Please design the key that switches a toy quadcopter on and off. It sits on a latching switch and shows through the roof; a thumb may push it with 20 N.

Take the plane where the two body shells meet as datum. The switch's stem is 3 mm square with its top at 8.6 mm when on, 10.1 mm when off and 7.6 mm fully pressed. The switch body ends at 5.3 mm. The roof is a shallow gable, 11.6 mm high at its crease and falling 7° to each side, about 1.2 mm thick. Its opening is 5.4 mm across the crease and 12.2 mm along it.

The key must lie flush when on, and must go on from outside after the body is closed. Indoor and dry outdoor use; 100,000 a year.

The key has to follow the roof when on, stay in its opening when off and clear the switch when pressed. I mould it in ABS, 4.8 × 11.6 mm, which leaves 0.3 mm all round. Its top repeats the 7° gable.

The underside lies at 8.5 mm. Off, it rises to 10.0 mm, still just below the roof's inner face, so the key cannot catch on the edge. A square socket 2.95 mm wide and 2 mm deep presses onto the 3 mm stem. Its skirt is 5.2 mm wide across the crease and passes the 5.4 mm opening, so the key fits from outside. Fully pressed, the skirt stops 0.3 mm above the switch body.

The thumb's push goes through the rim of the socket's floor into the stem. Hollows either side of the socket and above it keep the walls between about 1.0 and 1.6 mm, which limits sink marks on the visible face. Everything opens downward, for a plain two-part tool. That is why the skirt measures only 4.9 mm along the crease: the side hollows begin 2.47 mm from the middle, and a square skirt of 5.15 mm would reach 2.58 mm and overhang the mouth of each by 0.1 mm. At 4.9 mm it ends at 2.45 mm, and its two walls there are just under 1.0 mm thick.

CAD program (CadQuery, mm):

```python
"""Power button. Pressed on the switch's stem from outside; it lies flush with the roof while the aircraft is on."""

import math
import cadquery as cq

WALL = 1.1
DRAFT = 1.0
CREASE, ROOF_FALL = 11.6, 7  # height of the roof's crease, and its fall to each side in degrees
BUTTON_W = 4.8
BUTTON_L = 11.6
BUTTON_UNDER, BUTTON_GRIP, BUTTON_SOCKET = 8.5, 2, 2.95  # its underside; depth and width of its socket on the switch's stem
BUTTON_SKIRT_L = 4.9  # the socket's skirt along the crease, clear of the side hollows' mouths
BOARD_TOP = -1.9
SWITCH_STEM = 3
SWITCH_ON = 10.5


def tan(degrees):
    return math.tan(math.radians(degrees))


def drafted(width, length, root, end, y=0.0):
    """A rib or pocket that has the outline at its end, and grows toward its root."""
    grow = 2 * abs(end - root) * tan(DRAFT)
    return (
        cq.Workplane("XY", origin=(0, y, end))
        .rect(width, length)
        .workplane(offset=root - end)
        .rect(width + grow, length + grow)
        .loft(ruled=True)
    )


stem_top, half = BOARD_TOP + SWITCH_ON, BUTTON_W / 2
skirt = BUTTON_SOCKET / 2 + WALL  # half its width across the crease
height = CREASE + 1 - BUTTON_UNDER

button = (
    cq.Workplane("XY", origin=(0, 0, BUTTON_UNDER))
    .placeSketch(cq.Sketch().rect(BUTTON_W, BUTTON_L).vertices().fillet(0.7))
    .extrude(height, taper=math.degrees(math.atan2(0.06, height)))
)
eaves = CREASE - BUTTON_W * tan(ROOF_FALL)
roof = (
    cq.Workplane("XZ")
    .polyline([(-BUTTON_W, 0), (BUTTON_W, 0), (BUTTON_W, eaves), (0, CREASE), (-BUTTON_W, eaves)])
    .close()
    .extrude(BUTTON_L, both=True)
)
button = button.intersect(roof)

# socket and hollows
socket_bottom = cq.Workplane("XY", origin=(0, 0, stem_top - BUTTON_GRIP))
button = button.union(
    socket_bottom.rect(2 * skirt, BUTTON_SKIRT_L).extrude(BUTTON_UNDER - (stem_top - BUTTON_GRIP))
)
button = button.cut(socket_bottom.rect(BUTTON_SOCKET, BUTTON_SOCKET).extrude(BUTTON_GRIP))
button = button.cut(drafted(SWITCH_STEM - 1.2, SWITCH_STEM - 1.2, stem_top, CREASE - 1.3))
inner, outer = half + 0.1, BUTTON_L / 2 - WALL
for side in (-1, 1):
    button = button.cut(
        drafted(2 * (half - WALL), outer - inner, BUTTON_UNDER, CREASE - 1.3, y=side * (inner + outer) / 2)
    )

result = button
```
